A pallet stacker stands on two low legs, and this is the outer side of one. Measure from its root, where it meets a bulkhead, and from the floor. A parallel inner bar stands 90 mm away; a 12 mm roof and a 12 mm sole join the two as far as 937 mm. A 20 mm pivot pin for the load rollers crosses both bars at 1,052 mm, 44 mm up, and brings 6.6 kN to the leg. The pin has a groove in the middle of this bar's thickness, by which it must be held. The leg leaves the mast at 125 mm. A fork comes down over the leg: its underside stops 84 mm up and its side 7 mm outside the bar. The lowered carriage rests on the bar's top between about 45 and 115 mm. The leg may run to 1,180 mm and must ride over small floor edges. Indoor use; 400 a year.

The bar has to carry bending in very little height, so it is a 15 mm plate of S355, laser-cut to 62 mm high and 1,177 mm long. It runs from 18 to 80 mm over the floor, which leaves 4 mm under the fork.

At the mast the moment is 6.6 kN x 927 mm = 6.1 kN m. With roof and sole the leg is a box of 63,600 mm³ and sees about 96 MPa. Past their end the two bars work alone, but the lever is only 115 mm: 39 MPa.

The nose rises 22 mm over its last 55 mm, so that it climbs an edge instead of hitting it. The top stays straight for the carriage to rest on.

The 20 mm pivot is reamed in line with the inner bar's after welding, since the heat would move a finished hole. A hole from below takes an M6 set screw into the pin's groove.

CAD program (CadQuery, mm):

```python
"""Outer leg bar. Its root is at y = 228 and its nose points to +y; the floor is z = 0."""

import cadquery as cq

RAIL_FRONT = 228
LEG_BAR = 15
LEG_LOW = 18
LEG_TOP = 80
LEG_END = 1405
LEG_TIP_LOW = 40
BOGIE_Y = 1280
BOGIE_Z = 44
AXLE_D = 20

LEG_NOSE = [(LEG_END - 55, LEG_LOW), (LEG_END, LEG_TIP_LOW), (LEG_END, LEG_TOP)]


def make_outer_leg_bar():
    part = (
        cq.Workplane("YZ")
        .polyline([(RAIL_FRONT, LEG_LOW), *LEG_NOSE, (RAIL_FRONT, LEG_TOP)])
        .close()
        .extrude(LEG_BAR)
        .edges(cq.selectors.NearestToPointSelector((LEG_BAR / 2, LEG_END - 55, LEG_LOW)))
        .fillet(40)
    )
    bogie_pivot = cq.Workplane("YZ").center(BOGIE_Y, BOGIE_Z).circle(AXLE_D / 2).extrude(LEG_BAR)
    set_screw = (
        cq.Workplane("XY", origin=(LEG_BAR / 2, BOGIE_Y, LEG_LOW))
        .circle(6 / 2)
        .extrude(BOGIE_Z - LEG_LOW)
    )
    return part.cut(bogie_pivot).cut(set_screw)


result = make_outer_leg_bar()
```
